Inside a space spectrometer, heavy shield rings of 313 kg rest on a plate. Four props carry that plate from a shelf below, so that it doesn't sag at 5 g. Design the prop.

From the shelf's top face to the plate's underside is 381.1 mm. Each prop stands 300 mm from the instrument's axis, right over an M8 cap screw whose head is 13 mm across and 8 mm high. Rows of photomultipliers pass on both sides and leave a gap of 54 mm. The plate is lowered on from above, with no access to the prop afterwards. Four props share the load equally; ignore what the surrounding shell carries. Four a year.

313 kg at 5 g is 15.4 kN, so each prop bears 3.8 kN in plain compression. It also has to straddle a screw head, which asks for a tube.

I saw it from aluminium tube, 38.1 mm outside and 19.05 mm bore, to 381.1 mm. The bore leaves 3 mm all round the 13 mm head. The outside leaves 8 mm to the photomultipliers on either side. The section of 855 mm2 sees 4.5 MPa. So stocky a tube buckles only near its yield point, at about 240 MPa in 6061-T6, which is more than fifty times away.

Two square cuts finish it. There is no flange or thread, because nobody can reach the upper end once the plate is on: the plate simply bears on it. The lower end is bonded to the shelf, so the prop stands by itself while the rest is lowered over it.

The part in build123d (millimetres):

```python
"""Collimator post. Stands on the shelf, whose top face is z = 0, and props the plate under the shield rings; the plate only bears on it.
FOOT_TOP (the plate's top face) and SHELF_Z (the shelf's underside) are heights above the instrument's base; SHELL_T is the plate's thickness."""

from build123d import *

SHELL_T = 6.35
FOOT_TOP = 530
SHELF = (760, 9.53)
SHELF_Z = 133
COLLIMATOR_POST = (38.1, 19.05)
CUT = Mode.SUBTRACT


def plate(outline, holes=(), plane=Plane.XY):
    """A polygon, or a circle of that diameter, less round holes (x, y, d)."""
    with BuildSketch(plane) as sketch:
        if isinstance(outline, list):
            Polygon(*outline, align=None)
        else:
            Circle(outline / 2)
        for d in sorted({hole[2] for hole in holes}):
            with Locations(*[hole[:2] for hole in holes if hole[2] == d]):
                Circle(d / 2, mode=CUT)
    return sketch.sketch


def annulus(outside, bore, z=0):
    return plate(outside, [(0, 0, bore)], Plane.XY.offset(z))


def ring_part(outside, bore, height):
    with BuildPart() as ring:
        extrude(annulus(outside, bore), height)
    return ring.part


SHIELD_Z = SHELF_Z + SHELF[1]
COLLIMATOR_POST_L = FOOT_TOP - SHELL_T - SHIELD_Z

result = ring_part(*COLLIMATOR_POST, COLLIMATOR_POST_L)
```
